The pool robot scrubs with two half rollers. Each is two of these cores end to end on one shaft, 128 mm long together. The core carries a soft strip of 28 evenly spaced blades that reaches a radius of 51 mm. The strip's wall may extend to radius 38.2 mm. It is slit lengthwise between two blades and will be shaped to suit your core. The owner must be able to peel off a worn strip and put on a new one with the roller in place, without tools.

The shaft is 8 mm across, with a flat that leaves 7 mm, and clamps the cores lengthwise. A disc closes the roller's outer end; the inner end is open. The roller works under water at 120 rpm, and trapped air would lift the robot's nose. A jam puts 1.1 N m on it. Make 80,000 a year.

Each core is 64 mm long, half of the roller, and moulded in ABS. A drum of 35 mm radius and a hub are joined by a web at mid-length, so the mould parts there and both halves draw outward. Four ribs on each side of the web stiffen the drum. The hub runs the full length and takes the clamping force.

The strip is held by five dovetail rails, 2 mm wide at the neck and 3.6 mm at the top. Three stand at quarter turns. The other two stand one blade pitch apart, 12.9°, so that one lies on each side of the slit and holds both loose edges. A thumb can button the soft strip over them. In a jam they and the drum pass 31 N (1.1 / 0.035).

The drum would trap nearly 0.2 litres of air. Four 12 mm holes in the web, one between each two ribs, let it out toward the roller's open end.

The model, in CadQuery:

```python
"""Brush core."""

import math
import cadquery as cq

SKIN = 2.5
LEAST_DRAFT = 0.6
ROOT_R = 1.2
SHAFT_D = 8
SHAFT_FLAT = 7
BLADES = 28
CORE_R = 35
CORE_L = 64
CORE_RIBS, CORE_VENT_D, CORE_VENT_R = 4, 12, 24.5  # a hole in the web between each two ribs: the roller floods and drains through its open inner end
RAILS = (0, 360 / BLADES, 90, 180, 270)
RAIL = [(-1, 1), (0.3, 1), (1, 1.8), (1.6, 1.8)]


def tan(a):
    return math.tan(math.radians(a))


def turned(points, x=0):
    """A revolve of an outline of (radius, z) about the vertical through x."""
    return cq.Workplane("XZ", origin=(x, 0, 0)).polyline(points).close().revolve(360, (0, 0), (0, 1))


def around(shape, angle):
    return shape.rotate((0, 0, 0), (0, 0, 1), angle)


def shaft_bore(h, snug=12):
    """The bore for a flatted shaft: snug in its middle, with draft beyond."""
    r = (SHAFT_D + 0.03) / 2
    flat = SHAFT_FLAT + 0.03 - r
    flare = (h - snug / 2) * tan(LEAST_DRAFT)

    def side(x):
        return [(x + flare, -h), (x, -snug / 2), (x, snug / 2), (x + flare, h)]

    flat_side = (
        cq.Workplane("XZ")
        .polyline([(-SHAFT_D, -h), *side(flat), (-SHAFT_D, h)])
        .close()
        .extrude(SHAFT_D, both=True)
    )
    return turned([(0, -h), *side(r), (0, h)]).intersect(flat_side)


def lead_ins(h):
    """The bore's lead-ins. They spare the flat, where the shaft's shoulder bears."""
    r = (SHAFT_D + 1.3) / 2
    shoulder = cq.Workplane("XY").box(SHAFT_D, 2 * SHAFT_D, 2 * h + 2).translate((SHAFT_FLAT + 0.015, 0, 0))
    return (
        turned([(0, h), (r, h), (r - 0.8, h - 0.8), (0, h - 0.8)])
        .mirror("XY", union=True)
        .cut(shoulder)
    )


def rail(length):
    """A rail with draft both ways from its middle: a neck, and a head whose flanks run on into the neck."""
    (foot, neck_w), (neck, _), (head, head_w), (top, _) = RAIL
    tip = head - head_w * (head - neck) / (head_w - neck_w)
    stem = (
        cq.Workplane("XY")
        .center(CORE_R + (foot + head) / 2, 0)
        .rect(head - foot, 2 * neck_w)
        .extrude(length, both=True, taper=LEAST_DRAFT)
    )
    cap = (
        cq.Workplane("XY")
        .polyline([
            (CORE_R + tip, 0),
            (CORE_R + head, -head_w),
            (CORE_R + top, -head_w),
            (CORE_R + top, head_w),
            (CORE_R + head, head_w),
        ])
        .close()
        .extrude(length, both=True, taper=LEAST_DRAFT)
    )
    return stem.union(cap)


h, lean = CORE_L / 2, CORE_L / 2 * tan(LEAST_DRAFT)
half = [(0, h), (7, h), (7 + lean, 1.2), (CORE_R - SKIN - lean, 1.2), (CORE_R - SKIN, h - 0.3), (CORE_R - lean - 0.5, h - 0.3), (CORE_R - lean, h - 1)]
core = turned([*half, (CORE_R, 0), *[(r, -z) for r, z in half[::-1]]])

# ribs
ribs = (
    cq.Workplane("XY")
    .polarArray(CORE_R / 2 + 2.5, 180 / CORE_RIBS, 360, CORE_RIBS)
    .rect(CORE_R - 8, 2.2)
    .extrude(h - 1, combine=False, both=True, taper=LEAST_DRAFT)
)
core = core.union(ribs)

# the hollow corners of the pockets; the seams and the parting line start and end at y = 0
core = (
    core.edges()
    .filter(lambda e: abs(e.Center().z) < h - 2 and max(abs(e.startPoint().y), abs(e.endPoint().y)) > 0.1)
    .fillet(ROOT_R)
)

one_rail = rail(h - 1)
for a in RAILS:
    core = core.union(around(one_rail, a))

core = core.cut(shaft_bore(h)).cut(lead_ins(h))

# vents, d across in their middle
vent_r = CORE_VENT_D / 2
mouth_r = vent_r + SKIN * tan(LEAST_DRAFT)
vent = turned([(0, -SKIN), (mouth_r, -SKIN), (vent_r, 0), (mouth_r, SKIN), (0, SKIN)], CORE_VENT_R)
for k in range(CORE_RIBS):
    core = core.cut(around(vent, k * 360 / CORE_RIBS))

result = core
```
